- Closes a greased bearing housing on a rail cart where a drive shaft passes out of it.
- Datum: the housing's flat face, about 158 mm across.
- The housing's bore is 100 mm. The bearing's outer ring lies 15 mm inside the datum. The ring is 86 mm across inside and must keep a few tenths of a millimetre of end play.
- The shaft is 45 mm where it leaves. Inside the housing it has a 55 mm journal, which ends 8 mm below the datum, and a circlip 66 mm across.
- A stock shaft seal, 45 x 62 x 8 mm, must be replaceable from outside.
- Four M8 holes are tapped in the housing on a 122 mm circle.
- Grinding dust outside, grease inside. 60 a year.

Everything here is round and shares one axis, and 60 a year don't justify a casting pattern. The cap is turned from C45 bar, from both sides, then drilled.

A 99.9 mm spigot centres it in the housing. It reaches 14.7 mm in, so the flange seats first and the bearing keeps 0.3 mm of play. The spigot is bored to 88 mm, so it can touch only the outer ring, and the circlip turns freely inside it.

The flange is 144 mm across and 8 mm thick, with four 9 mm holes. A 100 mm boss rises to 17 mm and holds the seal in a 62 mm seat that opens outward. Once the coupling's hub and its key are off the shaft, the seal can be changed without removing the cap; the key stands 23 mm from the axis and would cut the seal's lip.

Behind the seal a 5 mm wall stops it. Its 50 mm hole leaves 2.5 mm round the shaft.

The model, in OpenSCAD:

```openscad
// Through cap. On the inner housing of a driven wheel, with a seat for the shaft seal

$fn = 192;
eps = 0.01;

BEARING_D = 100;
BEARING_W = 25;
HOUSING_W = 60;
SEAT_FLOOR = -10;  // shoulder of the bearing, from the housing's middle
CAP_D = 144;
CAP_FLANGE = 8;
CAP_BOSS = [100, 17];
CAP_ROOM = 88;
CAP_PCD = 122;
BEARING_FLOAT = 0.3;  // the cap seats on its flange, with sealant, and leaves the outer ring this play
CAP_SPIGOT = HOUSING_W / 2 - SEAT_FLOOR - BEARING_W - BEARING_FLOAT;
CAP_SCREWS = [for (a = [45, 135, 225, 315]) CAP_PCD / 2 * [cos(a), sin(a)]];
CAP_SEAL = [62, 8];  // shaft seal 45 x 62 x 8
SHAFT_D = 45;
CLEAR_M8 = 9;

// Holes through a plate that lies on z = 0.
module through(points, d, t) {
    for (p = points)
        translate([p[0], p[1], -eps])
            cylinder(d = d, h = t + 2 * eps);
}

SPIGOT_R = (BEARING_D - 0.1) / 2;
CAP_FLOOR = 4;
CAP_UNDERSIDE = [
    [SPIGOT_R - 1, -CAP_SPIGOT],
    [SPIGOT_R, 1 - CAP_SPIGOT],
    [SPIGOT_R, 0],
    [CAP_D / 2 - 0.5, 0],
    [CAP_D / 2, 0.5]
];
CAP_RIM = [
    [CAP_D / 2, CAP_FLANGE - 1],
    [CAP_D / 2 - 1, CAP_FLANGE],
    [CAP_BOSS[0] / 2, CAP_FLANGE],
    [CAP_BOSS[0] / 2, CAP_BOSS[1] - 3],
    [CAP_BOSS[0] / 2 - 3, CAP_BOSS[1]]
];
CAP_LIP_R = SHAFT_D / 2 + 2.5;
CAP_SEAL_Z = CAP_BOSS[1] - CAP_SEAL[1];

seal = CAP_SEAL[0] / 2;

difference() {
    rotate_extrude()
        polygon(concat(
            [
                [CAP_LIP_R, CAP_FLOOR],
                [CAP_ROOM / 2, CAP_FLOOR],
                [CAP_ROOM / 2, -CAP_SPIGOT]
            ],
            CAP_UNDERSIDE,
            CAP_RIM,
            [
                [seal + 1, CAP_BOSS[1]],
                [seal, CAP_BOSS[1] - 1],
                [seal, CAP_SEAL_Z],
                [CAP_LIP_R, CAP_SEAL_Z]
            ]
        ));
    through(CAP_SCREWS, CLEAR_M8, CAP_FLANGE);
}
```
